Please design the carrying handle for our overhead fall arrest reel. It hinges at the reel's upper right on two fixed bushes, 8 mm in diameter, one on the front and one on the back. Take that hinge axis as datum.

- The case faces beside the bushes lie 45 mm either side of the reel's middle plane, and the screw heads' undersides 50.4 mm. They sit in pockets of 13 mm radius round the axis, open upward and to the right.
- The case's flank is an arc of 113 mm radius, centred 40 mm left of the axis and 108 mm below it. Lower down it runs outward: 120 mm below the axis it stands 76 mm to the right.
- The top of the case is an arc of 152 mm radius, centred 40 mm left of the axis and 127 mm below it.
- Between top and flank the case has a shoulder of 16 mm radius, centred 7 mm right of the axis and 1 mm above it. From there it drops almost straight to the flank.

The handle should lie against the flank by its own weight and swing out to give gloved fingers 40 mm at mid-grip. It carries 100 N, outdoors, from -40 to 54 °C. We need 10,000 a year.

The grip has to sit beside the case while its hinge straddles it, so the handle is a fork. Two arms about 4 mm thick run in the pockets, inside the 5.4 mm between case and screw head. They end in 24 mm round lugs with 8.3 mm holes, free on the 8 mm bushes.

It is one moulding in PA6 with 30% glass, which is stiff and suits the weather. The grip is about 28 mm wide and hollow toward the case, with cross ribs, so its walls stay near 3 mm and the core pulls out on that side. Only the hinge holes need side cores. A web along the fork's lower edge ties the arms to the grip.

The foot of the grip rests on the flank. At the top a short horn rises 28 mm above the hinge. When the handle swings out 33.5 degrees the horn meets the top of the case and stops it, with about 47 mm of finger room at mid-grip.

CAD program (FreeCAD, mm):

```python
"""Handle. x points right, y up and z to the front.

The origin lies in the reel's middle plane, 40 mm left of the hinge axis and 108 mm below it.
"""

import FreeCAD as App
import Part
from FreeCAD import Vector
from math import cos, asin, radians, sin, tan


def mirrored(corners):
    """The corners of a right half, followed by those of its left half."""
    return corners + [(-x, y, r) for x, y, r in reversed(corners) if x]


WALL = 3
TOP_BOLTS = [(-40, 108), (40, 108)]
TOP_BUSH_D = 8
PLATE = 3
INSIDE = 39
OUTSIDE = INSIDE + PLATE
SEAT = OUTSIDE + WALL
HANDLE_BACK = [(33, 137.5, 2.1), (62, 134, 60), (94, 116, 45), (121, 55, 100), (125.5, 12, 90), (123, -12, 2.5)]
HANDLE_FRONT = [(116, -11, 2.5), (116, 12, 10), (112.5, 22, 2.5), (116.5, 35, 11), (107, 44, 2.5), (107, 60, 11), (96, 67, 2.5),
                (91, 85, 14), (70, 96, 8), (66, 121, 14)]
GRIP_HALF = 14
GRIP_EDGE = 2
LUG_R = 12
LUG_T = 4
FORK_KNEE, FORK_ROOT = 68, 103
FORK_WEB = [(71, 80, 0), (140, 80, 0), (140, 98.2, 0), (71, 97.2, 1)]


def outline(corners, origin=Vector(0, 0, 0), x_dir=Vector(1, 0, 0), y_dir=Vector(0, 1, 0)):
    """The closed wire through the corners (x, y, radius), each rounded by its radius."""
    edges = []
    points = [origin + x_dir * x + y_dir * y for x, y, _ in corners]
    for k, (point, (_, _, r)) in enumerate(zip(points, corners)):
        before = (points[k - 1] - point).normalize()
        after = (points[(k + 1) % len(points)] - point).normalize()
        half = before.getAngle(after) / 2
        start = point + before * (r / tan(half))
        if k:
            edges.append(Part.LineSegment(end, start).toShape())
        else:
            first = start
        end = point + after * (r / tan(half))
        if r:
            middle = point + (before + after).normalize() * (r / sin(half) - r)
            edges.append(Part.Arc(start, middle, end).toShape())
    edges.append(Part.LineSegment(end, first).toShape())
    return Part.Wire(edges)


def handle_arm():
    """The side view of the fork, as a solid."""
    x, y = TOP_BOLTS[1]
    length, end_r = 90, LUG_R + 3.2
    slope = asin((end_r - LUG_R) / length)
    x1, y1 = x - LUG_R * sin(slope), LUG_R * cos(slope)
    x2, y2 = x + length - end_r * sin(slope), end_r * cos(slope)
    low1, high1 = Vector(x1, y - y1, -60), Vector(x1, y + y1, -60)
    low2, high2 = Vector(x2, y - y2, -60), Vector(x2, y + y2, -60)
    wire = Part.Wire([
        Part.Arc(low1, Vector(x - LUG_R, y, -60), high1).toShape(),
        Part.LineSegment(high1, high2).toShape(),
        Part.Arc(high2, Vector(x + length + end_r, y, -60), low2).toShape(),
        Part.LineSegment(low2, low1).toShape(),
    ])
    return Part.Face(wire).extrude(Vector(0, 0, 120))


def handle_fork(inset):
    """The top view of the fork, as a solid: its outside, or with inset its inside."""
    half = SEAT + LUG_T + 0.2 - inset
    plan = mirrored([(half + 0.3, 20, 0), (half - 0.2, FORK_KNEE - inset / 2, 6), (8, FORK_ROOT + 6 - 1.3 * inset, 0)])
    wire = outline(plan, Vector(0, 80, 0), Vector(0, 0, 1), Vector(1, 0, 0))
    return Part.Face(wire).extrude(Vector(0, 135 - 80, 0))


def handle_inside(inset):
    """All that lies on the case's side of the handle's back, less inset."""
    corners = [(-40, 146, 0), *HANDLE_BACK[1:-1], (120.5, -34, 0), (-40, -34, 0)]
    face = Part.Face(outline(corners, Vector(0, 0, -70)))
    return face.makeOffset2D(-inset).extrude(Vector(0, 0, 140))


# The fork
handle = handle_fork(0).common(handle_inside(GRIP_EDGE + 0.3)).common(handle_arm())
web = Part.Face(outline(FORK_WEB, Vector(0, 0, -60))).extrude(Vector(0, 0, 120))
handle = handle.cut(handle_fork(LUG_T - 0.1).common(handle_inside(GRIP_EDGE + WALL)).cut(web))

# The grip, one half and its mirror image
grip = Part.Face(outline(HANDLE_BACK + HANDLE_FRONT, Vector(0, 0, -5))).extrude(Vector(0, 0, GRIP_HALF - 1.3 + 5))
top = max(grip.Faces, key=lambda face: face.CenterOfMass.z)
grip = grip.makeFillet(GRIP_EDGE, top.Edges)
grip = grip.rotated(Vector(0, 0, 0), Vector(0, 1, 0), -0.6)
grip = grip.common(Part.makeBox(400, 400, 100, Vector(-200, -200, 0)))
handle = handle.fuse(grip.fuse(grip.mirror(Vector(0, 0, 0), Vector(0, 0, 1))))

# The windows
inside = handle_inside(WALL)
for low, high in ((-8, 21), (23.5, 43), (45.5, 66), (68.5, 94.5), (97.5, 113), (115, 130)):
    sections = []
    for x in (45, 126):
        inset = (x - 45) * tan(radians(0.6))
        y, z, r = (high - low) / 2 - inset, GRIP_HALF - 3 - inset, 2 - inset
        corners = [(-y, -z, r), (y, -z, r), (y, z, r), (-y, z, r)]
        sections.append(outline(corners, Vector(x, (low + high) / 2, 0), Vector(0, 1, 0), Vector(0, 0, 1)))
    window = Part.makeLoft(sections, True, True)
    handle = handle.cut(window.common(inside))

# The bore for the bushes
x, y = TOP_BOLTS[1]
bore = Part.makeCylinder(TOP_BUSH_D / 2 + 0.15, 120, Vector(x, y, -60))
handle = handle.cut(bore)

result = handle.removeSplitter()
Part.show(result)
```
